The bell joins the shaft of an outrunner motor to its ring of magnets, and the propeller sits on it. Heights are from the motor's mounting face.

- Shaft: 5.03 mm h5, with a collar bearing on the bell's underside at 27 mm. Fitting the propeller's lock nut twists it with 1.6 N m, and it must not slip.
- Propeller: hub 16 mm across, seated at 31 mm.
- Steel flux ring: 37.2 mm outside, 34.4 bore, upper end at 26 mm, bonded on.
- Fourteen magnets, each a 21 degree arc, end at 24 mm against the ring's bore. They must be evenly spaced.
- Stator: 31 mm across up to 24 mm; coils reach 26.2 mm within 29 mm diameter. The air gap is only 0.25 mm.
- Peak torque 0.64 N m; hot windings need air.
- 4,000 a year.

The shaft's grip decides the alloy. Only 4 mm of hub surrounds it, so the bore is 5 mm H6 and the fit 0.017 to 0.030 mm tight. That strains the hub hard, and 7075-T6 bears it where a softer alloy might yield. I estimate that the tightest and loosest fits both hold the 1.6 N m; the loosest only just, so it should be tested.

The bell is turned, with bore, recess and spigot cut in one chucking so that the magnets run true. The 34.34 mm spigot leaves 0.03 mm a side for glue. The 32.6 mm recess clears the stator by 0.8 mm.

Fourteen milled teeth, 1.25 mm wide, end the spigot and space the magnets' upper ends. They hold only 1.5 mm of each magnet's 15 mm, with about 0.05 mm of play a side, and neighbouring magnets attract each other: the lower ends could lean by about 0.8 mm. So plastic strips 1.25 mm thick must stand between the lower ends until the glue has set.

Six vents leave spokes 1.8 mm wide and about 3.2 deep at the hub. Peak torque bends each with 6.5 N at 8.7 mm, or 33 MPa.

The model, in CadQuery:

```python
"""Bell. Once ring and magnets are bonded, the rotor is balanced to G6.3 with putty"""

import math
import cadquery as cq

M5 = 5
EDGE = 0.3  # lead-in chamfer
WINDOW_R = 1.6
STATOR_H = 15
STATOR_Z = 9
POLES = 14
GLUE_GAP = 0.03
BELL_D, RING_BORE, RING_Z, RING_H = 37.2, 34.4, 6.5, 19.5
BELL_Z = RING_Z + RING_H
BELL_BORE, BELL_CEILING, BELL_RIM_D, BELL_RIM_TOP, SPOKE_TOP, BELL_HUB_D, PROP_SEAT = 32.6, 27, 33, 29, 30.2, 14, 31
MAGNET_SEAT, COMB_H, COMB_TOOTH_W = STATOR_Z + STATOR_H, 1.5, 1.25  # the bell's spigot ends in a comb, whose teeth space the magnets
BELL_MOUTH, SPIGOT_D = MAGNET_SEAT - COMB_H, RING_BORE - 2 * GLUE_GAP
SPOKES, SPOKE_W, VENT_IN, VENT_OUT = 6, 1.8, 7.6, BELL_BORE / 2


def turned(points):
    """A solid revolved about z, from (diameter, z) points."""
    return (
        cq.Workplane("XZ")
        .polyline([(d / 2, z) for d, z in points])
        .close()
        .revolve(360, (0, 0, 0), (0, 1, 0))
    )


BELL_CROWN = [(BELL_HUB_D, PROP_SEAT), (BELL_HUB_D + 1.6, SPOKE_TOP), (BELL_RIM_D, BELL_RIM_TOP), (BELL_D - 1.6, BELL_RIM_TOP), (BELL_D, BELL_RIM_TOP - 0.8)]
BELL_PROFILE = [(BELL_BORE, BELL_MOUTH), (SPIGOT_D - 2 * EDGE, BELL_MOUTH), (SPIGOT_D, BELL_MOUTH + EDGE), (SPIGOT_D, BELL_Z), (BELL_D, BELL_Z),
                *BELL_CROWN[::-1], (M5, PROP_SEAT), (M5, BELL_CEILING), (BELL_BORE, BELL_CEILING)]


def sector(inner, outer, count, spoke):
    """The window between two of so many spokes, about +x; its outer side is an arc about the axis."""
    half = math.pi / count
    near, far = half - math.asin(spoke / 2 / inner), half - math.asin(spoke / 2 / outer)
    x1, y1 = inner * math.cos(near), inner * math.sin(near)
    x2, y2 = outer * math.cos(far), outer * math.sin(far)
    return (
        cq.Sketch()
        .arc((0, 0), inner, -math.degrees(near), 2 * math.degrees(near))
        .arc((0, 0), outer, -math.degrees(far), 2 * math.degrees(far))
        .segment((x1, -y1), (x2, -y2))
        .segment((x1, y1), (x2, y2))
        .assemble()
        .vertices()
        .fillet(WINDOW_R)
    )


BELL_VENT = (VENT_IN, VENT_OUT, SPOKES, SPOKE_W)

vent = (
    cq.Workplane("XY", origin=(0, 0, BELL_CEILING))
    .placeSketch(sector(*BELL_VENT))
    .extrude(PROP_SEAT - BELL_CEILING)
)
vents = cq.Workplane("XY").polarArray(0, 0, 360, SPOKES).eachpoint(vent.val())

teeth = (
    cq.Workplane("XY", origin=(0, 0, BELL_MOUTH))
    .polarArray(SPIGOT_D / 2, 180 / POLES, 360, POLES)
    .rect(BELL_D - BELL_BORE, COMB_TOOTH_W)
    .extrude(COMB_H)
)
gaps = (
    cq.Workplane("XY", origin=(0, 0, BELL_MOUTH))
    .circle(BELL_D / 2)
    .extrude(COMB_H)
    .cut(teeth)
)

result = turned(BELL_PROFILE).cut(vents).cut(gaps)
```
